Bottles up to 50 mm across and 100 mm tall stand on motor-driven belts in a vending machine's tray. This part keeps neighbouring rows apart. y runs back from the tray's front edge, z up from its floor.

- Lanes are 59 apart, and the belts' top is at z 41.
- The tray's floor, 1.5 thick, has slots 2 wide for this part: y 6.7 to 15.3, and two of 20.4 centred at y 110 and 240.
- The tray's rear wall has its outer face at y 368 and a slit 2 wide, open at the top, from z 45 up.
- Lane motors cross this part's plane at y 286 to 362, z 6 to 38, and their leads at y 267 to 277.
- Nothing may stand ahead of the tray's front edge. The tray above is at z 164.
- It goes in and out by hand.
- 3,900 a year.

At 3,900 a year a flat part with every feature in its outline suits die cutting. I use 1.5 mm polypropylene, which leaves 0.5 mm of play in the slots and stands repeated flexing.

The divider is 115 mm high, 74 mm above the belts, so it steadies a 100 mm bottle over most of its height. A plain tab locates the nose. Two tabs have a barb that catches under the tray's floor, on a finger freed by slits 16 mm up into the sheet. The finger bends enough to snap in by hand. It must pull out again too. The barb hooks 0.6 mm under the floor, and with a square upper edge a pull couldn't bend the finger back. So that edge slopes at 45 degrees, down to the barb's tip at z -2.7. The finger is 3.6 mm wide and bends over 18.7 mm, so with a modulus of 1400 N/mm2 those 0.6 mm take 3 x 1400 x 5.8 x 0.6 / 18.7^3 = 2.2 N. On the slope, with a friction of 0.3, that is a pull of 2.2 x 1.3 / 0.7 = 4 N, or 8 N for both barbs, which is easy by hand.

Behind y 262 the lower edge steps up to z 45.5. That passes the leads and stands 7.5 mm above the motors. The tail this leaves drops into the slit of the rear wall and reaches 3 mm beyond it, which keeps the rear end upright. The upper front corner is cut off at a slant.

The model, in CadQuery:

```python
"""Tall divider."""

import cadquery as cq

TRAY_L = 368
TRAY_T = 1.5
SLIT_Z = 45
DIVIDER_T = 1.5
TALL_DIVIDER_H = 115
NOSE_TAB, SNAP_TABS, SNAP_TAB_W, TAB_L = (7, 15), (110, 240), 20, 7


def about(middle, size):
    return middle - size / 2, middle + size / 2


def divider_outline(high, over_motor):
    """A divider in (y, z): a plain tab at the nose, two barbed tabs, and a tail that drops into the tray's back."""
    barb = -TRAY_T - 0.4  # from here its upper edge slopes down at 45 degrees, so that the divider pulls out again
    points = [(3, 0), (NOSE_TAB[0], 0), (NOSE_TAB[0], -TAB_L), (NOSE_TAB[1], -TAB_L), (NOSE_TAB[1], 0)]
    for a, b in (about(y, SNAP_TAB_W) for y in SNAP_TABS):
        points += [(a - 3, 0), (a - 3, 16), (a, 16), (a, barb), (a - 0.8, barb - 0.8), (a + 0.6, -TAB_L), (a + 3.6, -TAB_L), (a + 3.6, 16),
                   (a + 6.6, 16), (a + 6.6, -TAB_L), (b - 1, -TAB_L), (b, barb), (b, 0)]
    foot = 262 if over_motor else TRAY_L - 3
    return points + [(foot, 0), (foot, SLIT_Z + 0.5), (TRAY_L + 3, SLIT_Z + 0.5), (TRAY_L + 3, high), (35, high), (10, high - 35)]


high = TALL_DIVIDER_H
over_motor = True

result = cq.Workplane("YZ").polyline(divider_outline(high, over_motor)).close().extrude(DIVIDER_T / 2, both=True)
```
